In our hoist's load brake, a nut on the drive shaft squeezes a stack of rings against this part, which must turn with the shaft.

The shaft's seat is 14 mm across and 16.5 mm long, starting at a 17 mm shoulder; heights count from there. Two opposite parallel keys, 5 x 5 x 14 mm, are centred at 7.75 and stand 2 mm out of the shaft. The stack is a lining, a ratchet disc and a lining: 2.5, 4.6 and 2.5 mm thick, bores 30.5, 30.3 and 30.5, linings 50 mm outside. All three must be centred here and stay centred when the nut backs off by 1.25 mm. The nut has a 31 mm recess. In it sits a coil spring, 29 mm outside, that pushes nut and hub apart; its hub end belongs at 15.5.

Squeeze is 4.2 kN and torque 37 Nm; add half for proof. The faces run dry. 20,000 a year.

The part is a flange to press against and a spigot to centre the rings. The flange is 50 mm across, matching the linings, and 4.5 mm thick. The 30 mm spigot rises 11 mm above it. The stack takes 9.6 mm and opens by 1.25 mm, so no ring can drop off. The spigot's end face at 15.5 is also the spring's seat.

Both keyways run right through, so one broach cuts them in a single pull. They leave 5.7 mm of wall under the spigot. Each key presses with 37 / 2 / 0.008 = 2.3 kN on about 18 mm², or 130 MPa. At proof, half as much again, that is 3.5 kN and about 190 MPa.

C45 is enough for that and hardens well for the friction face. The blank is upset forged, which saves turning a 50 mm bar down to 30, then turned, broached and hardened. The flange face must be flat, as the lining bears on all of it.

The model, in FreeCAD:

```python
"""Brake hub."""

import FreeCAD as App
import Part
from FreeCAD import Vector

SEAT_D = 14
KEY_W = 5
KEY_DEPTH = 3
BRAKE_D = 50
SPIGOT_D = 30
HUB_FLANGE = 4.5
HUB_L = 15.5

HUB = [
    (SEAT_D / 2, 0.3),
    (SEAT_D / 2 + 0.3, 0),
    (BRAKE_D / 2 - 0.5, 0),
    (BRAKE_D / 2, 0.5),
    (BRAKE_D / 2, HUB_FLANGE),
    (SPIGOT_D / 2, HUB_FLANGE),
    (SPIGOT_D / 2, HUB_L - 0.5),
    (SPIGOT_D / 2 - 0.5, HUB_L),
    (SEAT_D / 2, HUB_L),
]
HUB_KEYWAY = SEAT_D / 2 + KEY_W - KEY_DEPTH + 0.3

profile = Part.makePolygon([Vector(r, 0, z) for r, z in HUB + HUB[:1]])
hub = Part.Face(profile).revolve(Vector(0, 0, 0), Vector(0, 0, 1), 360)
keyway = Part.makeBox(2 * HUB_KEYWAY, KEY_W, HUB_L, Vector(-HUB_KEYWAY, -KEY_W / 2, 0))

result = hub.cut(keyway)
Part.show(result)
```
